Near the top of a lift mast, one cross member joins the two sides and holds the fixed ends of both lift chains.

Sizes are x back from the load axle and y either side of the centreline:
- Side plates: inner faces at y 305.5 and, at the rear, x 164.5, inside bend 20.5 mm.
- Chain anchors: M16 bolts at x 112, y 155, each pulled up with 6.5 kN.
- Lift cylinders: 56 mm diameter at x 93, y 235, let down leaning 1.7° sideways. Their lugs take M10 screws, 20 mm deep, at x 93, y 283.
- Moving parts fill the space up to x 62, and up to x 76 within y 80.
- On top, two small units with M4 screw pairs 36 mm apart: centres x 97, y 90 right, and x 112, y 92 left.
- On the rear face, a lamp on two M5 screws at y 24.
- 60 a year.

Two chains pull this member up between its ends, so I treat it as a beam. Each chain bends it with 6.5 kN x 150 mm = 975 N m. I cut it from 31.75 mm S355 plate and weld it to the side plates.

The weakest section is at the anchor holes. There 78.5 mm of width less a 17.5 mm hole leaves 61 mm, and the stress is 975,000 / (61 x 31.75² / 6) = 95 MPa.

Open notches leave 3 mm of room around the cylinders, so they can come down leaning. Their 28 mm corners keep the bar behind from necking down sharply. The front edge stands at x 86 in the middle, 10 mm behind the moving parts. The rear corners are rounded to 22.5 mm, so they clear the side plates' bends. The thickness also takes the M10 threads, and blind M4 and M5 holes hold the small units and the lamp.

The part in CadQuery (millimetres):

```python
"""Anchor tie."""

import cadquery as cq

T5 = 4.76
T10 = 9.53
T32 = 31.75
PITCH = {3: 0.5, 4: 0.7, 5: 0.8, 6: 1, 8: 1.25, 10: 1.5, 12: 1.75, 16: 2}  # ISO metric coarse
CLEAR = {3: 3.4, 4: 4.5, 5: 5.5, 6: 6.6, 8: 9, 10: 11, 12: 13.5, 16: 17.5}  # ISO 273 medium
OUTER_Y = 315
RAM_X = 93
RAM_Y = 235
BARREL_D = 56
WRAP_REAR = 174
WRAP_R = 30
TIE_REAR = WRAP_REAR - T10
BARREL_LUG_Y = 283
CHAIN_Y = 155
CHAIN_R = 52
SHEAVE_X = 60
CLEVIS_GAP = 28
PIN_GRIP = CLEVIS_GAP + 2 * T10
PIN_PROUD = T5 + 4
PULLEY_L = 45
PULLEY_W = 28
DRAG_Y, DRAG_REACH = PIN_GRIP / 2 + PIN_PROUD + PULLEY_L - PULLEY_W / 2 - CHAIN_Y, 18
DRAG_ENDS = [(SHEAVE_X + s * CHAIN_R, DRAG_Y) for s in (1, -1)]
LAMP_SCREWS = [(y, T32 / 2) for y in (-24, 24)]
TOP_SWITCH_AT = (97, 90)


def both_y(half):
    """A whole outline from its half on the +y side."""
    return [*half, *[(p[0], -p[1], *p[2:]) for p in reversed(half)]]


def plate(points, thickness):
    """A plate through (x, y) points; a point (x, y, r) is a corner rounded to r."""
    body = cq.Workplane("XY").polyline([p[:2] for p in points]).close().extrude(thickness)
    for x, y, *r in points:
        if r:
            corner = cq.selectors.NearestToPointSelector((x, y, thickness / 2))
            body = body.edges("|Z").edges(corner).fillet(r[0])
    return body


def tapped(body, d, face, points, depth):
    """Blind threads, drilled three pitches deeper."""
    body = body.copyWorkplane(face).pushPoints(points).hole(d, depth)
    drill = round(d - PITCH[d], 1)
    return body.copyWorkplane(face).pushPoints(points).hole(drill, depth + 3 * PITCH[d])


def pair(centre, reach):
    return [(centre[0], centre[1] - reach), (centre[0], centre[1] + reach)]


REAR_ANCHORS = both_y([(SHEAVE_X + CHAIN_R, CHAIN_Y)])
BARREL_LUGS = both_y([(RAM_X, BARREL_LUG_Y)])


def make_anchor_tie():
    near, far, back = RAM_Y - BARREL_D / 2 - 3, RAM_Y + BARREL_D / 2 + 3, RAM_X + BARREL_D / 2 + 3
    top = cq.Workplane("XY", origin=(0, 0, T32))
    rear = cq.Workplane("YZ", origin=(TIE_REAR, 0, 0))
    body = plate(
        both_y([
            (86, near, 6),
            (back, near, 28),
            (back, far, 28),
            (72, far, 4),
            (72, OUTER_Y - T10),
            (TIE_REAR, OUTER_Y - T10, WRAP_R - T10 + 2),
        ]),
        T32,
    )
    body = body.copyWorkplane(top).pushPoints(REAR_ANCHORS).hole(CLEAR[16])
    body = body.copyWorkplane(top).pushPoints(BARREL_LUGS).hole(10)
    body = tapped(body, 4, top, pair(TOP_SWITCH_AT, 18) + pair(DRAG_ENDS[0], DRAG_REACH), 10)
    return tapped(body, 5, rear, LAMP_SCREWS, 11)


result = make_anchor_tie()
```
